In a rotary air drive, this seal keeps 1.5 to 10 bar on one side of a swinging vane and away from the shaft. The chamber is 57 mm across and 25 mm between floors, with 6 mm outer corners. The polyamide vane has a 4.4 mm blade, edged by a 2.6 mm tongue that stops 1.8 mm short of the chamber and has four 1.5 mm holes. Its hub, 21 mm across at one end and 21.4 mm at the other, also stops 1.8 mm short of each floor; a 17.6 mm collar goes on to within 0.2 mm. A fixed seal wipes the hub over the full 25 mm. The vane swings 246° up to twice a second, greased, at -10 to 60 °C, and must start at 1.5 bar. We need 4,000 seals a year.

There are two leak paths, round the blade and across the hub's faces to the shaft. A joint between two seals would be a third, so I make one piece of TPU, 80 Shore A, moulded over the vane and locked through the four holes.

Round the blade run two lips, 0.6 mm thick and 0.25 mm oversize, one for each direction. Air enters the groove behind a lip and presses it on, so the squeeze can stay small and the vane starts at low pressure. The middle stands 0.3 mm back from the wall, except at a small bridge for the gate.

On each hub face the seal becomes a ring that fills the 1.8 mm gap and continues the hub's surface for the fixed seal. Only a ridge 0.25 mm wide, at 20.5 mm diameter, rubs on the floor. Its back slopes down to the hub's collar, which holds it up, so pressure cannot fold it inward.

The part in CadQuery (millimetres):

```python
"""Vane seal."""

from math import radians, tan
import cadquery as cq

CHAMBER_D, CHAMBER_CORNER, HUB_D = 57, 6, 21
FLANGE_DEPTH, HOUSING_DEPTH = 10, 15
CHAMBER_W = FLANGE_DEPTH + HOUSING_DEPTH
BLADE_T, BLADE_INSET, TONGUE_T, TONGUE_INSET, TONGUE_FILLET, ANCHOR_D = 4.4, 5, 2.6, 1.8, 0.6, 1.5
HUB_COLLAR_D, DRAFT = 17.6, 0.5
HUB_L = CHAMBER_W - 2 * TONGUE_INSET
HUB_FOOT_D = HUB_D + 2 * HUB_L * tan(radians(DRAFT))  # at the -z end; one cone without a seam, which the fixed seal's lips follow
RIB_PITCH = 5.4
DIVIDER_PIN_Y = 19
SQUEEZE = 0.25
SEAL_LIP_T = 0.6
HEEL_W = 1.2
HEEL_INSET = 0.3
BRIDGE_W = 1.5
NECK_W, NECK_INSET, NECK_H, SKIN_INSET = 2.2, 0.8, 0.3, 1.5  # the groove's root, and where it ends on the seal's side
RIDGE_D, RIDGE_W, RIDGE_LEAN = 20.5, 0.25, 0.1  # the lip on each hub face; squeezed, it swells out to the hub's size
RIDGE_FOOT_INSET = 0.5  # its back slopes down to the hub's collar, which holds it up against the air


def paddle(inset, root, x=0):
    """The chamber's section from radius root outward, less inset all round, upright at x."""
    tip, side, corner = CHAMBER_D / 2 - inset, CHAMBER_W / 2 - inset, CHAMBER_CORNER - inset
    return (
        cq.Workplane("YZ")
        .workplane(offset=x)
        .moveTo(root, -side)
        .lineTo(tip - corner, -side)
        .tangentArcPoint((tip, corner - side), relative=False)
        .lineTo(tip, side - corner)
        .tangentArcPoint((tip - corner, side), relative=False)
        .lineTo(root, side)
        .close()
    )


def blade(blade_root, tongue_root):
    """A plate with a thinner tongue round it, on which the seal is moulded."""
    plate = (
        paddle(BLADE_INSET, blade_root).extrude(BLADE_T / 2, both=True)
        .union(paddle(TONGUE_INSET, tongue_root).extrude(TONGUE_T / 2, both=True))
    )
    edges = [edge for side in plate.faces("|X").vals() for wire in side.innerWires() for edge in wire.Edges()]
    return plate.newObject(edges).fillet(TONGUE_FILLET)


ANCHOR_INSET = (BLADE_INSET + TONGUE_INSET) / 2
ANCHORS = [(DIVIDER_PIN_Y, side * (CHAMBER_W / 2 - ANCHOR_INSET)) for side in (1, -1)] + [(CHAMBER_D / 2 - ANCHOR_INSET, side * RIB_PITCH / 2) for side in (1, -1)]


def vane_body():
    """The vane's hub and blade, before its bore. The blade points along +y, z = 0 is the middle of the chamber"""
    hub = cq.Solid.makeCone(HUB_FOOT_D / 2, HUB_D / 2, HUB_L, cq.Vector(0, 0, -HUB_L / 2))
    anchors = cq.Workplane("YZ").pushPoints(ANCHORS).circle(ANCHOR_D / 2).extrude(BLADE_T, both=True)
    return cq.Workplane(obj=hub).union(blade(HUB_D / 4, HUB_D / 8)).cut(anchors)


def lipped_band():
    """A seal round the chamber's section, its two lips drawn into the walls by their squeeze. A bridge at the tip takes the gate."""
    def loft(*sections):
        wires = [paddle(inset, HUB_D / 4 + inset, x).val() for x, inset in sections]
        return cq.Workplane(obj=cq.Solid.makeLoft(wires, True))

    outside = loft((-BLADE_T / 2, -SQUEEZE), (-HEEL_W / 2, HEEL_INSET), (HEEL_W / 2, HEEL_INSET), (BLADE_T / 2, -SQUEEZE))
    lip_back = loft((NECK_W / 2, NECK_INSET), (BLADE_T / 2, SEAL_LIP_T - SQUEEZE))
    skin = loft((NECK_W / 2, NECK_INSET + NECK_H), (BLADE_T / 2, SKIN_INSET))
    groove = lip_back.cut(skin)
    bridge = cq.Workplane("XY").box(BLADE_T, SEAL_LIP_T, BRIDGE_W).translate((0, CHAMBER_D / 2 + SQUEEZE - SEAL_LIP_T / 2, 0))
    return outside.union(bridge).cut(groove).cut(groove.mirror("YZ"))


# One piece round the blade's edge and both hub faces
floor = CHAMBER_W / 2
seal = lipped_band().cut(cq.Workplane("XY").circle(RIDGE_D / 2 - RIDGE_W / 2).extrude(CHAMBER_W, both=True))
for side, hub_r in ((1, HUB_D / 2), (-1, HUB_FOOT_D / 2)):
    ring = [(HUB_COLLAR_D / 2, HUB_L / 2), (hub_r, HUB_L / 2), (hub_r - RIDGE_LEAN, floor), (RIDGE_D / 2, floor + SQUEEZE), (RIDGE_D / 2 - RIDGE_W, floor + SQUEEZE),
            (HUB_COLLAR_D / 2, floor - RIDGE_FOOT_INSET)]
    seal = seal.union(cq.Workplane("XZ").polyline([(r, side * z) for r, z in ring]).close().revolve(360, (0, 0), (0, 1)))

result = seal.cut(vane_body())
```
